The lifting motor stands on top of the second arm and drives a belt inside it. Design the plate between motor and arm; the belt must be tensioned by sliding the motor, 1.5 mm either way along the arm.

Datum: the motor's axis on the arm's top face, x along the arm. The arm has a 48 mm opening there and M4 threads at x = ±12, y = ±28 mm. The motor is 40 mm square, with a 30 mm pilot 2.5 mm high, and four M4 screws on a 46 mm circle at 45°. Its shaft is 25 mm long. The pulley, 43.9 mm over its flanges, goes on the shaft before the motor is fitted; its hub starts 4.7 mm below the arm's top. Even when slid, keep within y = ±35 mm, where lead clips stand, and x = ±26 mm, where cable bushes do. Peak torque is 0.96 N m on a 20 mm pulley radius. 400 a year.

Belt pull is small: 0.96 N m / 0.020 m = 48 N. Thickness is decided by threads and shaft length instead. At 6 mm, the motor's M4 screws get threads 1.5 diameters long, and 25 - 6 - 4.7 = 14.3 mm of shaft still sits in the pulley. A thicker plate would leave less.

The plate is 48 × 68 mm, milled from 6061, faced and anodised. A 30 mm bore centres the motor and has a chamfer at the top to lead its pilot in.

Four slots for M4 screws lie over the arm's threads and allow 3 mm of travel. At y = ±28 mm they are outside the 40 mm motor body, so the belt can be tensioned from above with the motor in place. They also lie 30 mm from the axis, clear of the 48 mm opening. The pulley passes that opening even at the ends of the travel, with 0.5 mm to spare.

The model, in CadQuery:

```python
"""J3 motor plate."""

import cadquery as cq

CLEAR = {3: 3.4, 4: 4.5, 5: 5.5, 6: 6.6, 8: 9}
LEAD_IN = 0.5
SLOT_TRAVEL = 3  # of the motor, end to end, to tension its belt

J3_MOTOR_PCD = 46
J3_MOTOR_M = 4
J3_MOTOR_PILOT = 30
SMALL_ROOF = 6

plate = (
    cq.Workplane("XY")
    .rect(48, 68)
    .extrude(SMALL_ROOF)
    .edges("|Z")
    .fillet(4)
)

# A piloting bore with a lead-in
top = cq.Workplane("XY", origin=(0, 0, SMALL_ROOF))
plate = (
    plate.faces(">Z")
    .workplane(origin=(0, 0, SMALL_ROOF))
    .cskHole(J3_MOTOR_PILOT, J3_MOTOR_PILOT + 2 * LEAD_IN, 90)
)

# plate slots
plate = plate.cut(
    cq.Workplane("XY")
    .rarray(24, 56, 2, 2)
    .slot2D(SLOT_TRAVEL + CLEAR[4], CLEAR[4])
    .extrude(SMALL_ROOF)
)

# motor screws
plate = plate.cut(
    cq.Workplane("XY")
    .polarArray(J3_MOTOR_PCD / 2, 45, 360, 4)
    .circle(J3_MOTOR_M / 2)
    .extrude(SMALL_ROOF)
)

result = plate
```
